This housing of a small two-jaw air gripper is a double-acting cylinder for 8 bar; we need 1,500 a year. From the base's centre, z up, in mm, it takes a 17 centring ring 1.2 high; M4 screws at (-13, -7.5) and (13, 7.5), with 4 mm dowels at the opposite corners; a cap with a 14.5x1 O-ring, on a DIN 472 17x1 ring at z 1.5; a 16 mm piston whose 13x1.5 O-ring runs from z 13.8 to 20.8 and whose head stops at 26; a 6 rod with a 5.8x1.5 O-ring above an 8.64 bush; and a 14x7.6 wedge sinking to z 32.8. A guide sits at z 38 on M3 screws at x ±13.5 and 3 mm dowels at (-11, 7.5) and (11, -7.5); M5 fittings, 4 mm switches reading a magnet at z 10.2 to 17.2, and M4 screws in back and one end must fit too.

Extruded 6063-T6 bar of the finished outline, 33 x 22.5 mm, needs only sawing and milling, and anodising hardens the bore. The 16 mm bore keeps 3.25 mm of wall front and back.

The cylinder is bored from the base, narrowing by ramps from 17 to 16.5 to 16 mm, so the piston's O-ring passes the lower air hole before it is squeezed. An 8.6 mm gland above holds rod seal and bush. The 17 mm pocket in the top, 5.5 mm deep, clears the wedge by 0.3 mm.

The lower port sits over a dowel hole, because the deeper M4 hole would meet it. The upper one reaches the cylinder's roof by a riser, as the piston's head ends only 0.8 mm below that roof. The switch channels are 27.5 mm deep, past both magnet positions, and leave 3.4 mm to the 16 mm bore. The back holes' tap drills open into them, so screws there go in 6 mm at most.

The model, in CadQuery:

```python
"""Body."""

from math import radians, tan

import cadquery as cq

LEAD_IN = 0.3
DRILL_POINT = 140
PITCH = {3: 0.5, 4: 0.7, 5: 0.8}  # ISO metric coarse threads
SINK = {3: 3.5, 4: 4.5, 5: 5.4}  # countersinks of the tapped holes
BODY_L, BODY_W, BODY_H = 33, 22.5, 38
BODY_CORNER, BODY_EDGE = 0.7, 0.4
BORE_D, BORE_TOP = 16, 26.8  # depth
RECESS_D, RECESS_DEPTH = 17, 1.5  # centring recess
CLIP_GROOVE_D, CLIP_GROOVE_W = 17.8, 1.1  # groove for a DIN 472 ring 17 x 1
SEAT_D = 16.5  # the cap seals here, and the piston's seal passes the lower feed hole untouched
SEAT_RAMP_Z, BORE_RAMP_Z, RAMP_L = 3.3, 10.3, 1.2  # lead-ins of the cap's seal and the piston's
GLAND_D, ROD_HOLE_D = 8.6, 6.3  # the gland holds the rod's seal and bush
POCKET_D, POCKET_DEPTH = 17, 5.5  # room for the wedge as the jaws shut
PORT_M, PORT_THREAD, PORT_DRILL = 5, 5.5, 6.8  # M5 air ports
PORT_Y, OPEN_PORT_Z, CLOSE_PORT_Z = 5.5, 9.5, 30.5
FEED_D, FEED_DEPTH = 1, 12.4  # throttles that soften the knock at the ends of the stroke
RISER_D, RISER_X = 2.5, -3.3  # joins the upper feed hole to the cylinder's roof
SENSOR_D, SENSOR_SUNK, SENSOR_DEPTH, SENSOR_SINK = 4.2, 3, 27.5, 4.8  # channel for 4 mm round cylinder switches
MOUTH_W, MOUTH_DEPTH, MOUTH_TOP, MOUTH_EDGE = 3.1, 2.5, 27.5, 0.2
MOUNT_M = 4
BASE_X, BASE_Y, BASE_THREAD, BASE_DRILL = 13, 7.5, 8, 9.5
LOCATOR_D, LOCATOR_DEPTH = 4, 4  # for the user's ISO 2338 dowels
SIDE_THREAD = 6
BACK_X, BACK_Z, BACK_DRILL = 13, 23, 10.5  # the tap drills open into the sensor channels, so screws go in 6 at most
END_Y, END_Z, END_DRILL = 7.5, 29, 7.5
REAM_STOCK, REAM_RUN_OUT = 0.2, 0.6  # the pilot of a blind reamed hole is so much smaller and deeper
SCREW_M = 3
SCREW_X = 13.5
SCREW_THREAD = 7.3
SCREW_DRILL = 8.2
DOWEL_X = 11
DOWEL_Y = 7.5
DOWEL_IN = 3.5
DOWEL_TIGHT_D = 2.98
SEAL_GROOVE_W = 2
BUSH_H = 3.5
BUSH_FLANGE_T = 0.8
POCKET_Z = BODY_H - POCKET_DEPTH
BUSH_Z = BORE_TOP - BUSH_FLANGE_T
GLAND_TOP = BUSH_Z + BUSH_H + SEAL_GROOVE_W
RISER_TOP = CLOSE_PORT_Z + FEED_D / 2
SENSOR_X = BODY_L / 2 - SENSOR_SUNK
SENSORS = [(-SENSOR_X, 0), (SENSOR_X, 0)]
PORTS = [(PORT_Y, OPEN_PORT_Z), (-PORT_Y, CLOSE_PORT_Z)]
BASE_TAPS = [(-BASE_X, -BASE_Y), (BASE_X, BASE_Y)]
LOCATORS = [(-BASE_X, BASE_Y), (BASE_X, -BASE_Y)]
SCREWS = [(-SCREW_X, 0), (SCREW_X, 0)]
DOWELS = [(-DOWEL_X, DOWEL_Y), (DOWEL_X, -DOWEL_Y)]


def point_length(d):
    return d / 2 / tan(radians(DRILL_POINT / 2))


def turned(points):
    """A solid of revolution about Z from its (radius, z) profile."""
    return cq.Workplane("XZ").polyline(points).close().revolve(360, (0, 0), (0, 1))


def blind_hole(d, depth, pilot_d=None, pilot_depth=None, sink_d=None):
    """What a blind hole takes out, from z = 0 down: countersink, finished size, pilot and drill point."""
    points = [(0, 0)]
    if sink_d:
        points += [(sink_d / 2, 0), (d / 2, -(sink_d - d) / 2)]
    else:
        points += [(d / 2, 0)]
    if pilot_d:
        points += [(d / 2, -depth), (pilot_d / 2, -depth)]
    else:
        pilot_d, pilot_depth = d, depth
    points += [(pilot_d / 2, -pilot_depth), (0, -pilot_depth - point_length(pilot_d))]
    return turned(points)


def tapped_hole(m, thread, drill):
    return blind_hole(m, thread, m - PITCH[m], drill, SINK[m])


def reamed_hole(d, depth):
    return blind_hole(d, depth, round(d - REAM_STOCK, 1), depth + REAM_RUN_OUT, d + 2 * LEAD_IN)


def drill(part, hole, points, outward):
    """Cut the hole at these points of a face that looks outward."""
    for point in points:
        part = part.cut(hole.val().moved(cq.Plane(origin=point, normal=outward).location))
    return part


body = (
    cq.Workplane("XY")
    .box(BODY_L, BODY_W, BODY_H, centered=(True, True, False))
    .edges("|Z")
    .chamfer(BODY_CORNER)
    .faces("<Z or >Z")
    .edges()
    .chamfer(BODY_EDGE)
)

# The cylinder, all bored from the base. It narrows in steps, so each seal first touches at its own ramp
body = body.cut(
    turned(
        [
            (0, 0),
            (RECESS_D / 2 + LEAD_IN, 0),
            (RECESS_D / 2, LEAD_IN),
            (RECESS_D / 2, RECESS_DEPTH),
            (CLIP_GROOVE_D / 2, RECESS_DEPTH),
            (CLIP_GROOVE_D / 2, RECESS_DEPTH + CLIP_GROOVE_W),
            (RECESS_D / 2, RECESS_DEPTH + CLIP_GROOVE_W),
            (RECESS_D / 2, SEAT_RAMP_Z),
            (SEAT_D / 2, SEAT_RAMP_Z + RAMP_L),
            (SEAT_D / 2, BORE_RAMP_Z),
            (BORE_D / 2, BORE_RAMP_Z + RAMP_L),
            (BORE_D / 2, BORE_TOP),
            (GLAND_D / 2 + LEAD_IN, BORE_TOP),
            (GLAND_D / 2, BORE_TOP + LEAD_IN),
            (GLAND_D / 2, GLAND_TOP),
            (ROD_HOLE_D / 2, GLAND_TOP),
            (ROD_HOLE_D / 2, POCKET_Z - LEAD_IN),
            (ROD_HOLE_D / 2 + LEAD_IN, POCKET_Z),
            (0, POCKET_Z),
        ]
    )
)

# Pocket for the wedge
body = body.cut(
    turned(
        [
            (0, POCKET_Z),
            (POCKET_D / 2, POCKET_Z),
            (POCKET_D / 2, BODY_H - LEAD_IN),
            (POCKET_D / 2 + LEAD_IN, BODY_H),
            (0, BODY_H),
        ]
    )
)

# Air ports: the lower one opens the jaws, the upper one closes them
port_mouths = [(-BODY_L / 2, y, z) for y, z in PORTS]
body = drill(body, tapped_hole(PORT_M, PORT_THREAD, PORT_DRILL), port_mouths, (-1, 0, 0))
body = drill(body, blind_hole(FEED_D, FEED_DEPTH), port_mouths, (-1, 0, 0))
body = drill(body, blind_hole(RISER_D, RISER_TOP - BORE_TOP), [(RISER_X, -PORT_Y, BORE_TOP)], (0, 0, -1))

# Sensor grooves with chamfered mouths
body = drill(body, blind_hole(SENSOR_D, SENSOR_DEPTH, sink_d=SENSOR_SINK), [(x, y, 0) for x, y in SENSORS], (0, 0, -1))
for side in (-1, 1):
    wall = cq.Workplane("YZ", origin=(side * BODY_L / 2, 0, 0))
    mouth = wall.slot2D(2 * MOUTH_TOP, MOUTH_W, 90).extrude(-side * MOUTH_DEPTH)
    mouth_edge = (
        cq.Workplane("YZ", origin=(side * BODY_L / 2, 0, 0))
        .slot2D(2 * (MOUTH_TOP + MOUTH_EDGE), MOUTH_W + 2 * MOUTH_EDGE, 90)
        .workplane(offset=-side * 2 * MOUTH_EDGE)
        .slot2D(2 * (MOUTH_TOP - MOUTH_EDGE), MOUTH_W - 2 * MOUTH_EDGE, 90)
        .loft(ruled=True)
    )
    body = body.cut(mouth).cut(mouth_edge)

# Mounting holes in base, back and end
body = drill(body, tapped_hole(MOUNT_M, BASE_THREAD, BASE_DRILL), [(x, y, 0) for x, y in BASE_TAPS], (0, 0, -1))
body = drill(body, reamed_hole(LOCATOR_D, LOCATOR_DEPTH), [(x, y, 0) for x, y in LOCATORS], (0, 0, -1))
body = drill(body, tapped_hole(MOUNT_M, SIDE_THREAD, BACK_DRILL), [(x, BODY_W / 2, BACK_Z) for x in (-BACK_X, BACK_X)], (0, 1, 0))
body = drill(body, tapped_hole(MOUNT_M, SIDE_THREAD, END_DRILL), [(BODY_L / 2, y, END_Z) for y in (-END_Y, END_Y)], (1, 0, 0))

# Screws and dowels of the guide
body = drill(body, tapped_hole(SCREW_M, SCREW_THREAD, SCREW_DRILL), [(x, y, BODY_H) for x, y in SCREWS], (0, 0, 1))
body = drill(body, reamed_hole(DOWEL_TIGHT_D, DOWEL_IN), [(x, y, BODY_H) for x, y in DOWELS], (0, 0, 1))

result = body
```
